Under the toy's soft skin sits a hard head shell, split down the middle. Design the right half, with the battery bay. Datum: hub axis x=0, seam y=0 (left positive), floor z=0. Your outside lies 1.6 mm within a round body: nose x=48.5, z=41, axis rising 5° rearward, radii 16, 33, 41, 39.5, 34.5, 27.5, 24.5, 22.5, 14.5 at 4, 16, 33, 53, 70, 85, 101, 117, 129 behind the nose, end 134. It is flat below z=33.1 and behind the eye (centre 35, -25, 52.5; facing 35° outward, 14° up). An octagonal skirt, 51 across corners, stands in the belly. ST2.2x9.5 screws arrive from the left, heads at y=2.6, at x/z 22/74, -24/71, -75.8/52. Two AAA cells lie along x, centred at -43, -10.5, 51, 11 apart, between 0.3 mm contact plates 49.4 apart outside. The door's M2.5 screw enters at x=-12.8, z=51; its tab hooks in behind. 100,000 yearly.

The skin gives the outside, so the work is inside. The half is a 1.6 mm ABS shell, moulded so that it opens square to the seam. The cell bay opens the same way, outward to the right, so the cavity can form it without a slide.

The bay is 49.4 by 22 mm, with its floor 5.2 mm from the seam. Cheeks at its ends have grooves into which the contact plates are pressed, and slots in the floor let the solder tags through to the wires. Round the mouth is a ledge for the door. At the rear a window, formed by the core through the bay's wall, leaves a lip for the door's tab.

The door's screw will be undone often, so its boss takes a heat-set insert, 3.5 mm across and 4 long, not a thread in plastic. Three posts take the seam screws, which reach 6.9 mm into this half, and dowels line up the other half. Where the bay's walls meet the shell the corners are rounded by 0.8 mm.

CAD program (build123d, mm):

```python
"""Right shell."""

import functools
import math
from build123d import *

WALL = 1.6
DRAFT = 0.7
INSIDE_R, OUTSIDE_R = WALL / 2, 1.5 * WALL  # where two walls of a hard moulding meet
PLAY = 0.2  # across a moulded running fit
LEAD_IN = 0.3  # chamfer on bores, pegs and shafts
SCREW_SHORT = 9.5
PILOT_D = 1.7
WELL_D = 4.8
DOWEL_D = 4.4
DOWEL_H = 0.8
NOSE, PEAR_TILT = (48.5, 0, 41), 5
PEAR = [(0, 0), (4, 16), (16, 33), (33, 41), (53, 39.5), (70, 34.5), (85, 27.5), (101, 24.5), (117, 22.5), (129, 14.5), (134, 0)]  # behind the nose, radius
BELLY_Z, BELLY_EDGE = 31.5, 4.5
SKIN, SKIN_GAP = 1.5, 0.1  # smooth
SHELL_DEPTH = SKIN + SKIN_GAP  # a hard shell in two halves fills the skin
ROOM_DEPTH = SHELL_DEPTH + WALL
EYE_AT, EYE_TURN, EYE_TILT = (35, 25, 52.5), 35, 14
IRIS_D = 30.2
LID_D = 33.5
LID_H = 5
SKIRT_R = 25.5  # octagon under the gear case, which the shell's halves close round
SHELL_SCREWS = [(22, 74), (-24, 71), (-75.8, 52)]  # x, z
SHELL_SEAT, SHELL_POST_D = 2.6, 7.6
CELL_L = 44.3
CELL_PITCH = 11
BAY_X, BAY_Z, BAY_FLOOR, CELL_Y = -43, 51, -5.2, -10.5
CONTACT_T = 0.3
CONTACT_W = 9.4
CONTACT_H = 10.4
BARB_BITE = 0.15
TAG_W = 3.4
TAG_L = 5
CELL_SPRING_L = 4.5
BAY_L, BAY_W = CELL_L + CELL_SPRING_L + 2 * CONTACT_T, 2 * CELL_PITCH
LEDGE, DOOR_GAP, DOOR_LAP = 0.9, 0.3, 1
DOOR_SCREW_X, DOOR_SEAT_Y, DOOR_EAR_D = -12.8, -32, 8.6
INSERT_D = 3.5
INSERT_L = 4
TAB_W, TAB_L, TAB_T, TAB_Y = 5, 1.8, 1.3, -18
CASE_Z = 35.1
UP = (Align.CENTER, Align.CENTER, Align.MIN)
DOWN = (Align.CENTER, Align.CENTER, Align.MAX)


def tan(degrees):
    return math.tan(math.radians(degrees))


def polar(radius, degrees):
    return Vector(radius * math.cos(math.radians(degrees)), radius * math.sin(math.radians(degrees)))


def post(d, foot, tip, mode=Mode.ADD):
    """A round boss or cored hole along z: d across at its tip, and wider by the draft toward its foot."""
    wide = d / 2 + abs(tip - foot) * tan(DRAFT)
    radii = (wide, d / 2) if tip > foot else (d / 2, wide)
    with BuildPart() as cone:
        with Locations((0, 0, min(foot, tip))):
            Cone(*radii, abs(tip - foot), align=UP)
    add(cone.part, mode=mode)


def pin(d, low, high, mode=Mode.ADD):
    """A journal, seat or pin hole along z, without draft."""
    with Locations((0, 0, low)):
        Cylinder(d / 2, high - low, align=UP, mode=mode)


def dowel(z, way):
    """The chamfered dowel on a screw boss: it stands on the face at z and points toward +z (way = 1) or -z (-1)."""
    with BuildPart() as stub:
        pin(DOWEL_D, *sorted((z, z + way * DOWEL_H)))
        chamfer(stub.faces().sort_by(Axis.Z)[::way][-1].edges(), LEAD_IN)
    add(stub.part)


def rib(length, width, foot, tip, mode=Mode.ADD, lean=DRAFT):
    """A rib or cored slot along z: length by width at its tip; toward its foot it is longer by the draft, and wider by the lean."""
    with BuildPart() as wedge:
        for z, run in ((foot, 2 * abs(tip - foot)), (tip, 0)):
            with BuildSketch(Plane.XY.offset(z)):
                Rectangle(length + run * tan(DRAFT), width + run * tan(lean))
        loft(ruled=True)
    add(wedge.part, mode=mode)


def skirt(radius, low, high):
    with BuildPart() as octagon:
        with BuildSketch(Plane.XY.offset(low)):
            RegularPolygon(radius, 8)
        extrude(amount=high - low)
    return octagon.part


PEAR_PLANE = Plane(NOSE, x_dir=(-1, 0, tan(PEAR_TILT)), z_dir=(0, -1, 0))
SIDEWAYS = Plane.XZ  # its z points out of the right half
DOOR_REAR = BAY_X - BAY_L / 2 - LEDGE
WELL_FLOOR = {1: SHELL_SEAT, -1: SCREW_SHORT - SHELL_SEAT + 0.6}  # from the seam: under the screws' heads, and past their tips


def eye_plane(side):
    look = polar(1, side * EYE_TURN) + Vector(0, 0, tan(EYE_TILT))
    return Plane((EYE_AT[0], side * EYE_AT[1], EYE_AT[2]), x_dir=polar(1, side * EYE_TURN + 90), z_dir=look)


@functools.cache
def pear(depth, side):
    """All that lies deeper than depth under one half of the mantle's outside, with draft on its belly."""
    ends = [Vector(0, 1), Vector(0, -1)]
    outside = Edge.make_spline([Vector(p) for p in PEAR], ends, scale=False)
    points = [Vector(depth, 0), *[outside @ (k / 24) + (outside % (k / 24)).rotate(Axis.Z, -90) * depth for k in range(1, 24)], Vector(PEAR[-1][0] - depth, 0)]
    belly = Plane((0, 0, BELLY_Z + depth), z_dir=(0, -side * tan(DRAFT), 1))
    with BuildPart() as solid:
        with BuildSketch(PEAR_PLANE):
            with BuildLine():
                add(Edge.make_spline(points, ends, scale=False))
                Line(points[-1], points[0])
            make_face()
        revolve(axis=Axis(NOSE, PEAR_PLANE.x_dir * -side), revolution_arc=180)
        split(bisect_by=belly)
        fillet([e for e in solid.faces().filter_by(belly)[0].edges() if e.geom_type != GeomType.LINE], BELLY_EDGE - depth)
        with Locations(eye_plane(side).offset(-depth)):  # a flat for the eye, and on the outside a low lid round it
            if not depth:
                with Locations((0, 0, 0.5)):
                    Cone((LID_D + LID_H) / 2, LID_D / 2 - 0.25, LID_H + 0.5, align=DOWN)
            Cylinder(IRIS_D, 20, align=UP, mode=Mode.SUBTRACT)
    return solid.part


def shell_screws():
    return Locations(*[SIDEWAYS.location * Pos(at) for at in SHELL_SCREWS])


def bay_prism(more, floor, ear=False):
    """The bay's outline, larger by more, drawn out through the right side from y = floor; or that of the ear for the door's screw."""
    with BuildPart() as prism:
        with BuildSketch(SIDEWAYS.offset(-floor)):
            if ear:
                with Locations((DOOR_SCREW_X - 2, BAY_Z)):
                    SlotCenterToCenter(4, DOOR_EAR_D + 2 * more)
            else:
                with Locations((BAY_X, BAY_Z)):
                    RectangleRounded(BAY_L + 2 * more, BAY_W + 2 * more, 0.3 + more)
        extrude(amount=40 + floor, taper=-DRAFT)
    return prism.part


def contact_plane(end, z):
    """Where a contact plate stands on the bay's floor, at its front (1) or rear (-1) end: z points at the cell."""
    return Plane((BAY_X + end * BAY_L / 2, BAY_FLOOR, z), x_dir=(0, 0, -end), z_dir=(-end, 0, 0))


CONTACTS = [(contact_plane(1, BAY_Z + CELL_PITCH / 2), CONTACT_W), (contact_plane(1, BAY_Z - CELL_PITCH / 2), CONTACT_W), (contact_plane(-1, BAY_Z), CELL_PITCH + CONTACT_W)]


def shell_half(side, room):
    """A half shell round its room, with its three screw posts and its half of the octagon round the gear case's skirt."""
    out = -side
    with BuildPart() as posts:
        with shell_screws():
            post(SHELL_POST_D, out * 40, 0)
        add(pear(SHELL_DEPTH + WALL / 2, side), mode=Mode.INTERSECT)
    with BuildPart() as shell:
        add(pear(SHELL_DEPTH, side))
        add(room, mode=Mode.SUBTRACT)
        add(posts.part)
        add(skirt(SKIRT_R + PLAY, BELLY_Z, CASE_Z + 1), mode=Mode.SUBTRACT)
        with shell_screws():
            post(WELL_D, out * 45, out * WELL_FLOOR[side], Mode.SUBTRACT)
    return shell.part


def door_recess():
    with BuildPart() as recess:
        add(bay_prism(LEDGE + DOOR_GAP, CELL_Y))
        add(pear(ROOM_DEPTH + 0.1, -1), mode=Mode.SUBTRACT)
        add(bay_prism(DOOR_GAP, DOOR_SEAT_Y + WALL, ear=True))
    return recess.part


def tab_window():
    """Opens the bay's rear wall from inside, and leaves a lip over the door's tab."""
    with BuildPart() as window:
        with Locations(SIDEWAYS.location * Pos(DOOR_REAR - DOOR_GAP - TAB_L / 2 - 0.2, BAY_Z)):
            rib(TAB_L + 0.4, TAB_W + 0.6, 0, -TAB_Y)
    return window.part


door_screw = SIDEWAYS.location * Pos(DOOR_SCREW_X, BAY_Z)
seat = -DOOR_SEAT_Y - WALL
with BuildPart() as bay:
    add(bay_prism(LEDGE + DOOR_GAP + DOOR_LAP, BAY_FLOOR + WALL))
    fillet(bay.faces().sort_by(Axis.Y)[-1].edges(), OUTSIDE_R)
    add(bay_prism(DOOR_GAP + DOOR_LAP + 0.2, DOOR_SEAT_Y + 2 * WALL, ear=True))
    with Locations(door_screw):
        post(2 * INSERT_D, seat - WALL, seat - INSERT_L - 1.2)
with BuildPart() as room:
    add(pear(ROOM_DEPTH, -1))
    add(bay.part, mode=Mode.SUBTRACT)
    fillet(room.edges(Select.NEW), INSIDE_R)  # where the bay's walls meet the shell
with BuildPart() as shell:
    add(shell_half(-1, room.part))
    add(bay_prism(0, BAY_FLOOR), mode=Mode.SUBTRACT)
    with Locations(SIDEWAYS):  # cheeks with grooves for the contacts; they stand less proud than a cell's plus pole
        cheeks = [(end, way * (BAY_W / 2 - 0.4), 2.2) for end in (1, -1) for way in (1, -1)] + [(1, 0, 2.8)]
        for end, z, wide in cheeks:
            with Locations((BAY_X + end * (BAY_L / 2 - 0.2), BAY_Z + z)):
                rib(1.2, wide, -BAY_FLOOR, -BAY_FLOOR + CONTACT_H - 2)
    fillet([e for e in shell.edges().filter_by(Axis.X) if abs(e.center().Y - BAY_FLOOR) < 0.01 and e.length > CELL_L], INSIDE_R)  # along the cells
    add(door_recess(), mode=Mode.SUBTRACT)
    for plane, wide in CONTACTS:
        with Locations(plane):
            Box(wide - 2 * BARB_BITE, CONTACT_H, CONTACT_T, align=(Align.CENTER, Align.MIN, Align.MIN), mode=Mode.SUBTRACT)
    for plane, _ in CONTACTS[:2]:
        with Locations(plane):  # the solder tags go through the floor
            Box(TAG_W + 0.4, TAG_L, 1.2, align=(Align.CENTER, Align.MAX, Align.MIN), mode=Mode.SUBTRACT)
    add(tab_window(), mode=Mode.SUBTRACT)
    with Locations((DOOR_REAR - DOOR_GAP, TAB_Y + TAB_T + 0.6, BAY_Z)):
        Box(3, 10, TAB_W + 0.6, align=(Align.MIN, Align.MAX, Align.CENTER), mode=Mode.SUBTRACT)
    with Locations(door_screw):
        post(INSERT_D - 0.4, seat, seat - INSERT_L - 2, Mode.SUBTRACT)
    with shell_screws():
        dowel(0, -1)
        post(PILOT_D - 0.1, -DOWEL_H, SCREW_SHORT, Mode.SUBTRACT)

result = shell.part
```
